- Removable cover over the battery opening of a small radio-controlled boat, lifted off by hand without tools. 200 a year.
- It fits over a raised rim on the deck. Measured 7 mm above the deck, the rim is 183 mm long, 186 mm wide aft and 114 mm wide forward, with 3° of draft.
- The rim's top is arched lengthwise at a radius of 1295 mm. Its crest is 15.3 mm above the deck, 122 mm from the rim's aft edge.
- A foam seal on the rim, 4 mm thick when free, must be squeezed to 2.9 mm.
- Four magnets, 15 mm across and 3 mm thick, go on the cover's underside. They meet deck magnets 29 mm from the rim's aft edge at ±68 mm, and 137 mm from it at ±46 mm. Each pair pulls with 36 N; the seal pushes back with up to 71 N.
- Fingers reach under the cover from hollows in the rim's sides.
- Rain, spray and sun.

The cover must hold an even gap over an arched seal, so its top follows the same arch, 4.7 mm above the rim. That is 1.8 mm of wall and 2.9 mm for the squeezed foam. The magnets, bonded flat to the underside, meet their partners at this height and set the squeeze.

I vacuum-form it from 2 mm high-impact polystyrene, which suits 200 a year and leaves about 1.8 mm. The plain grade turns brittle in the sun, so the sheet must be a black, UV-stabilised one. The sides have 3° of draft to leave the plug. At the foot the outline is 188 mm long and tapers from 192 to 118 mm wide, which leaves 0.8 mm of play round the rim.

The lower edge is trimmed flat, 7 mm above the deck. It runs straight past the hollows, so fingertips find an edge to lift. The top edge has a 4 mm radius, which helps the sheet to form. The magnets hold with 4 × 36 = 144 N, twice the seal's highest push.

The part in CadQuery (millimetres):

```python
"""Hatch. y runs forward, with the rim's aft edge at y = 362.6; z runs up, with the deck at z = 200. The coaming is the deck's raised rim."""

import math
import cadquery as cq


def tan(degrees):
    return math.tan(math.radians(degrees))


DRAFT = 3
HATCH_WALL = 1.8
HATCH_Y = (360, 548)
HATCH_HALF = (96, 59)
HATCH_Z = 207
HATCH_EDGE = 4
ARCH_Y, ARCH_Z, ARCH_R = 485, 220, 1300  # the crest of the hatch and its radius


def hatch_half(y):
    (aft, fore), (wide, narrow) = HATCH_Y, HATCH_HALF
    return wide + (narrow - wide) * (y - aft) / (fore - aft)


def hatch_plan(inset, corner):
    aft, fore = HATCH_Y[0] + inset, HATCH_Y[1] - inset
    side = inset * math.hypot(1, hatch_half(1) - hatch_half(0))
    points = [(s * (hatch_half(y) - side), y) for s, y in ((1, aft), (1, fore), (-1, fore), (-1, aft))]
    return cq.Sketch().polygon(points + points[:1]).vertices().fillet(corner).reset()


def arch(drop):
    """All that lies under the hatch's arched top, lowered by drop."""
    return cq.Workplane("YZ", origin=(-200, ARCH_Y, ARCH_Z - ARCH_R)).circle(ARCH_R - drop).extrude(400)


def hatch_form(inset, drop, foot, edge):
    """The hatch's plan, drafted up from z = foot to the arch."""
    inset -= (HATCH_Z - foot) * tan(DRAFT)
    return (
        cq.Workplane("XY", origin=(0, 0, foot))
        .placeSketch(hatch_plan(inset, 11 - inset))
        .extrude(ARCH_Z + 2 - foot, taper=DRAFT)
        .intersect(arch(drop))
        .faces(">Z")
        .edges()
        .fillet(edge)
    )


hatch = hatch_form(0, 0, HATCH_Z, HATCH_EDGE).cut(
    hatch_form(HATCH_WALL, HATCH_WALL, HATCH_Z - 1, HATCH_EDGE - HATCH_WALL)
)

result = hatch
```
